- Two of these form the fork that holds the fixed end of a mower's lift actuator; 300 a year.
- Datum: the top of a 40 × 40 mm cross tube, at its centreline. Its rounded corners leave a flat 28 mm wide.
- The 6 mm pin runs along the tube, 58.4 mm above the datum. The actuator's eye, 20 mm wide, sits between the two lugs.
- The actuator pushes fore and aft with up to 1,500 N, shared by both, and tilts about 3 degrees.
- Its gear case is wider than the fork and starts 14 mm behind the pin, from 22 mm below the pin upward.
- Outdoors, under a cover.

Each lug is a short upright cantilever with 750 N at the pin, so it wants its width at the foot. I cut it by laser from 4.76 mm S235. The foot is 28 mm wide, exactly the flat of the tube, so the weld never has to bridge a rounded corner.

Bending at the foot is 750 × 58.4 = 43.8 N m. The modulus there is 4.76 × 28² / 6 = 622 mm³, which gives 70 MPa.

Toward the top the sides close in to 22 mm. That keeps the lug clear of the gear case, which starts 14 mm behind the pin. The hole is 6.2 mm, with 7.9 mm of metal above it, and the top corners are rounded.

The part in build123d (millimetres):

```python
"""Actuator lug."""

import math
from build123d import *

LUG_T = 4.76
TUBE = 40
FRAME_TOP = 373
RAIL_Z = FRAME_TOP - TUBE / 2
LIFT = 140
ARM = 130
LEVER = 93
SWING = math.degrees(math.asin(LIFT / 2 / ARM))  # the arms rise and fall by this from level
FORK_HOLE = 6.2


def polar(radius, degrees, about=(0, 0)):
    return about[0] + radius * math.cos(math.radians(degrees)), about[1] + radius * math.sin(math.radians(degrees))


LEVER_TIP = polar(LEVER, SWING + 90)
ACTUATOR_Z = RAIL_Z + LEVER_TIP[1]


def rounded(*corners):
    """An outline through corners (x, y, radius)."""
    with BuildSketch() as outline:
        Polygon(*[c[:2] for c in corners], align=None)
        for x, y, radius in corners:
            if radius:
                fillet(outline.vertices().sort_by_distance((x, y, 0))[0], radius)
    return outline.sketch


with BuildPart() as plate:
    with BuildSketch():
        add(rounded((-TUBE / 2 + 6, 0, 0), (TUBE / 2 - 6, 0, 0), (11, ACTUATOR_Z - FRAME_TOP + 11, 10), (-11, ACTUATOR_Z - FRAME_TOP + 11, 10)))
        with Locations((0, ACTUATOR_Z - FRAME_TOP)):
            Circle(FORK_HOLE / 2, mode=Mode.SUBTRACT)
    extrude(amount=LUG_T)

result = plate.part
```
